- Presses a small camera board against the lower end of a microscope's optics tube and shields its back.
- Datum: the board's centre line and the line through its two fixing holes.
- Board: 25 mm wide, from y = −9.5 to 14.5 mm, 1 mm thick, with M2 holes at (±10.5, 0).
- On its back a ribbon socket, 20 mm wide and 2.5 mm high, lies between y = −9.5 and −4. The ribbon leaves toward −y.
- Tube end: a flat 28 mm wide, from y = −11 to 16, with M2 threads 4 mm long behind the two holes, at the mouths of bores 6 mm deep.
- It moves up and down with the tube by a few millimetres, just above a computer, so it must stay shallow.
- Load: only the screws' clamping force. Dry rooms.
- 200 a year.

A shallow tray does this: its rim bears on the board's edge and its hollow clears the socket. The outline copies the tube's end, 28 x 27 mm with 2 mm corners.

The hollow is 23 mm wide, so the rim carries 1 mm of the board along both sides and at the far end. It is 3 mm deep, 0.5 mm more than the socket, over a 1.2 mm floor: 4.2 mm in all. The side toward −y is left open for the ribbon.

Clamping at the rim alone would bow the floor, so a 5.4 mm boss at each screw reaches up to the board. The 2.4 mm holes pass M2 x 10 screws, which leave 4.8 mm beyond cover and board for the thread.

It is printed solid in black PLA, open side up, so it needs no support and keeps light off the back of the sensor.

CAD program (FreeCAD, mm):

```python
"""Camera cover. A tray that presses the camera board to the tube, open toward the ribbon"""

import FreeCAD as App
import Part
from FreeCAD import Vector

CAMERA_SCREWS = [(-10.5, 0), (10.5, 0)]
COVER_H = 4.2
CAMERA_SEAT = [(14, -11), (14, 16)]


def pegs(spots, d):
    """Upright cylinders through the height of the cover."""
    return [Part.makeCylinder(d / 2, COVER_H, Vector(x, y, -COVER_H)) for x, y in spots]


def mirrored(points):
    """A whole outline from its right half."""
    return [*points, *((-x, y) for x, y in reversed(points))]


outline = [Vector(x, y, -COVER_H) for x, y in mirrored(CAMERA_SEAT)]
tray = Part.Face(Part.makePolygon([*outline, outline[0]])).extrude(Vector(0, 0, COVER_H))
tray = tray.makeFillet(2, [e for e in tray.Edges if e.BoundBox.ZLength > COVER_H / 2])
pocket = Part.makeBox(23, 13.5 + 11, COVER_H - 1.2, Vector(-23 / 2, -11, 1.2 - COVER_H))

result = (
    tray.cut(pocket)
    .fuse(pegs(CAMERA_SCREWS, 5.4))
    .cut(pegs(CAMERA_SCREWS, 2.4))
    .removeSplitter()
)
Part.show(result)
```
